- Joins a leg of a 26 kg aircraft to the skid that it stands on.
- Datum: the skid's axis where the leg's axis meets it, z up the leg. The two are square to each other.
- Skid: tube of 19.05 mm, running on past the joint both ways. The foot sits 241 mm further out, and the skid's other leg 273 mm further in, on a joint like this one.
- Leg: tube 25.4 x 0.9 mm, its end at z 13. It leans 24° from upright.
- Hard landing: 255 N straight up at the foot.
- The leg must come out again for repair, using a hex key. The skid may stay fixed for good.
- Mud, water, stones.
- 60 a year, without tooling.

At the foot's distance, 255 N bends the skid with 255 x 0.241 = 62 N m. That belongs in the metal tube, so the skid passes right through a sleeve 56 mm long and is bonded there.

The leg stands on a floor inside its socket. The foot lies outside both legs, so with the bend carried in the skid the near leg bears up to 255 x (241 + 273) / 273 = 480 N. Along the leg the load is 480 x cos 24° = 439 N on the tube's end of 69 mm², or 6.4 MPa, which PA12 bears. The socket is 37 mm deep and is pinched by one M4 bolt with a captive nut, so a single key frees the leg. The same pinch must hold the other leg against a pull of (480 - 255) x cos 24° = 206 N. At 0.3 N m on top of the lock nut's own drag the bolt pulls with about 0.3 / (0.2 x 0.004) = 375 N. It sits 21 mm from the leg's axis and the socket's far wall 14 mm, so each side presses on the leg with 375 x (21 + 14) / 14 = 940 N, and at a friction of 0.2 the two hold about 375 N when freshly tightened. Nylon relaxes under the bolt, and at 206 / 375 = 55% of its first pull the leg would slip, so the bolt must be tightened again a day after assembly and at each service. The slit is 2.4 mm wide, because a sintered bore can come out large and must still close on the tube. It stops 5 mm above the leg's end, so the base of the socket stays whole.

A 4 mm web on each side ties the socket to the sleeve against rocking along the skid.

Crossed bores, webs and a nut pocket in one piece suit sintering at this number.

The part in FreeCAD (millimetres):

```python
"""Skid tee."""

import math

import FreeCAD as App
import Part
from FreeCAD import Vector

SIDES = (1, -1)
BOND = 0.3  # play on the diameter of a bonded seat in sintered nylon
GRIP = 0.05  # play of a clamp before it is tightened
LEAD = 0.5  # lead-in chamfer
SLIT = 2.4  # a pinched nylon ring takes up the play of its sintered bore, grips, and closes solid before its ears are overstrained
CLEAR = {3: 3.4, 4: 4.5, 6: 6.6}
NUT_FLATS = {3: 5.5, 4: 7}
LEG_D = 25.4
BRACE_D = 19.05
LEG_FOOT = 13
LEG_RING = 32
BRACE_RING = 25
RING_L = 38
SKID_TEE_REACH = 50
SKID_RING_L, GUSSET, GUSSET_H = 56, 4, 34
EAR_OUT, EAR_W, EAR_T, EAR_NUT = 5, 13, 6.5, 3.5  # pinch ear: bolt beyond the ring, width, cheek, nut pocket
SKID_EAR_Z = 41


def rod(d, start, end):
    way = end - start
    return Part.makeCylinder(d / 2, way.Length, start, way)


def bore(d, mouth, end, through=False):
    """A hole with a lead-in at its mouth, and at its far end too if it goes through."""
    cuts = [rod(d, mouth, end)]
    for a, b in ((mouth, end), (end, mouth))[:1 + through]:
        cuts.append(Part.makeCone(d / 2 + LEAD, d / 2, LEAD, a, b - a))
    return cuts


def hexagon(flats, centre, depth):
    """Hexagonal prism along y, with a corner on +x."""
    r = flats / 2 / math.cos(math.pi / 6)
    points = [centre + Vector(r * math.cos(i * math.pi / 3), 0, r * math.sin(i * math.pi / 3)) for i in range(6)]
    return Part.Face(Part.makePolygon(points + points[:1])).extrude(Vector(0, depth, 0))


def pinch_ear(at, ring, slit):
    """Ear for an M4 bolt with its washer and a captive nut, on the +x side of a ring about z; the slit runs between two heights.

    Returns the ear and the list of its cuts."""
    x = ring / 2 + EAR_OUT
    head, nut = Vector(x, EAR_T, 0), Vector(x, -EAR_T - EAR_NUT, 0)
    a = Vector(ring / 2 - 3, nut.y, -EAR_W / 2)
    b = Vector(x, nut.y, -EAR_W / 2)
    c = Vector(x, nut.y, EAR_W / 2)
    d = Vector(ring / 2 - 3, nut.y, EAR_W / 2)
    outline = Part.Wire([
        Part.LineSegment(a, b).toShape(),
        Part.Arc(b, Vector(x + EAR_W / 2, nut.y, 0), c).toShape(),
        Part.LineSegment(c, d).toShape(),
        Part.LineSegment(d, a).toShape(),
    ])
    ear = Part.Face(outline).extrude(head - nut)
    cuts = [
        rod(CLEAR[4], head, nut),
        hexagon(NUT_FLATS[4] + BOND, nut, EAR_NUT),
        Part.makeBox(x + EAR_W, SLIT, slit[1] - slit[0], Vector(0, -SLIT / 2, slit[0])),
    ]
    matrix = at.toMatrix()
    return ear.transformed(matrix), [cut.transformed(matrix) for cut in cuts]


brace_start, brace_end = Vector(0, -SKID_RING_L / 2, 0), Vector(0, SKID_RING_L / 2, 0)
brace = rod(BRACE_RING, brace_start, brace_end)

points = [Vector(-GUSSET / 2, s * y, z) for s in SIDES for y, z in ((SKID_RING_L / 2 - 1, BRACE_RING / 2 - 1), (LEG_RING / 2 - 1, GUSSET_H))[::s]]
gusset = Part.Face(Part.makePolygon(points + points[:1])).extrude(Vector(GUSSET, 0, 0))

profile = [(0, 0), (BRACE_RING / 2 - 1, 0), (LEG_RING / 2, LEG_FOOT - 2), (LEG_RING / 2, SKID_TEE_REACH), (0, SKID_TEE_REACH)]
points = [Vector(r, 0, z) for r, z in profile]
leg = Part.Face(Part.makePolygon(points + points[:1])).revolve(Vector(0, 0, 0), Vector(0, 0, 1), 360)

ear_at = App.Placement(Vector(0, 0, SKID_EAR_Z), App.Rotation(Vector(0, 0, 1), 180))
ear, cuts = pinch_ear(ear_at, LEG_RING, (LEG_FOOT + 5 - SKID_EAR_Z, RING_L))
cuts += bore(LEG_D + GRIP, Vector(0, 0, SKID_TEE_REACH), Vector(0, 0, LEG_FOOT))
cuts += bore(BRACE_D + BOND, brace_start, brace_end, through=True)

tee = brace.multiFuse([gusset, leg, ear]).removeSplitter()
for cut in cuts:
    tee = tee.cut(cut)

result = tee.removeSplitter()
Part.show(result)
```
